This board joins a desk's left drawer box to its mirror and knob. Datum: the knob's axis, seen from the front.

The opening is bounded by a side wall 194.5 mm to the left, the other drawer's front 194.5 to the right and the worktop 77 above. The drawer rises 2 mm before it clears the worktop. For knee room, stay within 138 below.

Behind it, the box's 12 mm sides are centred 175.75 to the left and 167.25 to the right. Each brings a cam for a bolt 20 below the datum and 6 x 30 mm dowels 2 and 38 below. The bolts have 11 mm of thread. The box's 3 mm bottom, 339.6 wide and centred 4.25 to the left, needs support along its front edge, 49 below.

In front, a 383 x 146 mm mirror is taped on, and the knob's M4 screw comes through from behind. Opening takes up to 25 N. Bedroom use; 10,000 a year.

The mirror needs a flat, unbroken face, so every joint is cut from the rear and stops short. In 15 mm MDF the 12 mm deep bolt holes leave 3 mm, and the 10 mm dowel holes leave 5. The only hole right through is 4.5 mm, for the knob's screw.

The board is 385 x 148 mm: 2 mm of gap at each end, 3 mm above, and 1 mm showing round the glass to protect its edges. With the drawer's 2 mm rise, 1 mm is left under the worktop.

A groove 3.8 mm wide and 5 mm deep holds the bottom's front edge. It stops before the ends, so it cannot be seen from the side, and the cutter leaves them round. The whole joint pattern sits 4.25 mm off centre to suit the box.

The board is sawn, routed and painted, edges included.

The part in OpenSCAD (millimetres):

```openscad
// Left drawer front, drawn from the rear: the origin is on the knob's axis at the rear face, Y is up, and +X is to the left as seen from the front.

$fn = 96;

LEFT = 1;
BOARD = 15;
WORKTOP = 750;
UNDER_TOP = WORKTOP - BOARD;
OPENING = 776; // between the sides
// beside and above the fronts, which rise by 2 before they are out from under the top
GAP = 2;
TOP_GAP = 3;
FRONT_W = (OPENING - 3 * GAP) / 2;
FRONT_H = 148;
FRONT_X = (FRONT_W + GAP) / 2;
FRONT_Z = UNDER_TOP - TOP_GAP - FRONT_H / 2;
WALL = 12;
GROOVE_Z = 19;
GROOVE_W = 3.8;
GROOVE_DEEP = 5;
BOTTOM_PLAY = 0.7;
RUNNER_GAP = 12.5;
RUNNER_Z = 587;
RUNNER_UNDER = 3;
// the left runner guides; the right one is open and takes up errors of width
BAY = (OPENING - BOARD) / 2;
BOX_UNDER = 0.5;
BOX_W = BAY - 2 * RUNNER_GAP - BOX_UNDER;
BOX_X = (OPENING + BOARD) / 4;
BOX_Z = RUNNER_Z + RUNNER_UNDER;
BOTTOM_W = BOX_W - 2 * (WALL - GROOVE_DEEP + BOTTOM_PLAY);
SYSTEM_D = 5;
SYSTEM_DEEP = 12;
DOWEL_D = 6;
DOWEL_IN_FACE = 10;
BOX_CAM = 48;
BOX_DOWELS = [30, 66];
KNOB_HOLE = 4.5;

eps = 0.01;

// For the drawer's bottom.
module groove(x, y, length) {
    translate([x, y, -GROOVE_DEEP])
        linear_extrude(GROOVE_DEEP + eps)
            hull()
                for (end = [-1, 1])
                    translate([end * length / 2, 0])
                        circle(d = GROOVE_W);
}

module hole(x, y, d, depth) {
    translate([x, y, -depth])
        cylinder(d = d, h = depth + eps);
}

hand = LEFT;

// the box's middle and underside, measured from the knob's axis
middle = hand * (BOX_X - FRONT_X);
low = BOX_Z - FRONT_Z;
sides = [middle - (BOX_W - WALL) / 2, middle + (BOX_W - WALL) / 2];

module front() {
    difference() {
        translate([-FRONT_W / 2, -FRONT_H / 2, -BOARD])
            cube([FRONT_W, FRONT_H, BOARD]);

        groove(middle, low + GROOVE_Z, BOTTOM_W + 2 * BOTTOM_PLAY);

        for (x = sides) {
            hole(x, low + BOX_CAM, SYSTEM_D, SYSTEM_DEEP);
            for (z = BOX_DOWELS)
                hole(x, low + z, DOWEL_D, DOWEL_IN_FACE);
        }

        hole(0, 0, KNOB_HOLE, BOARD + eps);
    }
}

front();
```
